Cables of a robot's six limbs drop through a round-ended slot, 116 x 14 mm, in a 5 mm metal deck, and this piece has to hold them apart and off the slot's edges. From the slot's middle, with y along it, the limbs' rows lie at y -41.8 and every 16.6 mm after that; each row has a 5 mm harness at x 1 and two 2.5 mm leads at x -2, 5.8 mm either side of the row. Their plugs are larger than the cables and are already fitted when they go through, the cables move gently as the limbs turn, and the piece must come out by hand for service; one is made a year.

Closed holes would need every plug to be taken off. I let the plugs pass the empty slot first, then lay the cables into a slitted comb and push it in after them.

It is laser-cut from 5 mm NBR sheet, as thick as the deck. The outline is 0.3 mm larger than the slot all round, so it grips by its own squeeze, needs no screws and pulls out by hand.

Every cable has a hole of its own diameter. A slit leads to it from the nearer long edge, 0.6 of the cable's diameter wide: the rubber gives way as the cable is pressed in, then keeps it there. Harness slits open to one side and lead slits to the other, so they never meet. Once the comb is in, the slot's wall closes them all.

CAD program (build123d, mm):

```python
"""Harness comb."""

from functools import cache
from build123d import *

DECK_T = 5
SLOT_AT, SLOT_L, SLOT_W = (24, -8), 116, 14  # harness slot
COMB_SQUEEZE = 0.3  # a side
COMB_HOLES = ((-2, 5.8, 2.5), (-2, -5.8, 2.5), (1, 0, 5))  # place and diameter of a limb's roll lead, yaw lead and harness
BOARD_T = 1.6
STANDOFF_L = 15
STACK_AT, DRIVER_BOARDS = (-77, -95, 9), 7  # the head's board and the six limbs'
PLUG_Z = BOARD_T + 3
STACK_STEP = BOARD_T + STANDOFF_L
COMB_ROWS = [STACK_AT[1] + k * STACK_STEP - PLUG_Z for k in range(3, DRIVER_BOARDS + 2)]  # beside the six limbs' boards


@cache
def make_harness_comb():
    """The limbs' plugs pass the open slot, the leads are laid into the slits, and the comb is pushed in after them; it pulls out again by hand."""
    with BuildPart() as comb:
        with BuildSketch():
            SlotOverall(SLOT_L + 2 * COMB_SQUEEZE, SLOT_W + 2 * COMB_SQUEEZE, rotation=90)
            for x, y, d in COMB_HOLES:
                with Locations(*[(x, row + y - SLOT_AT[1]) for row in COMB_ROWS]):
                    Circle(d / 2, mode=Mode.SUBTRACT)
                    Rectangle(SLOT_W, 0.6 * d, align=(Align.MIN if x > 0 else Align.MAX, Align.CENTER), mode=Mode.SUBTRACT)
        extrude(amount=DECK_T)
    return comb.part


result = make_harness_comb()
```
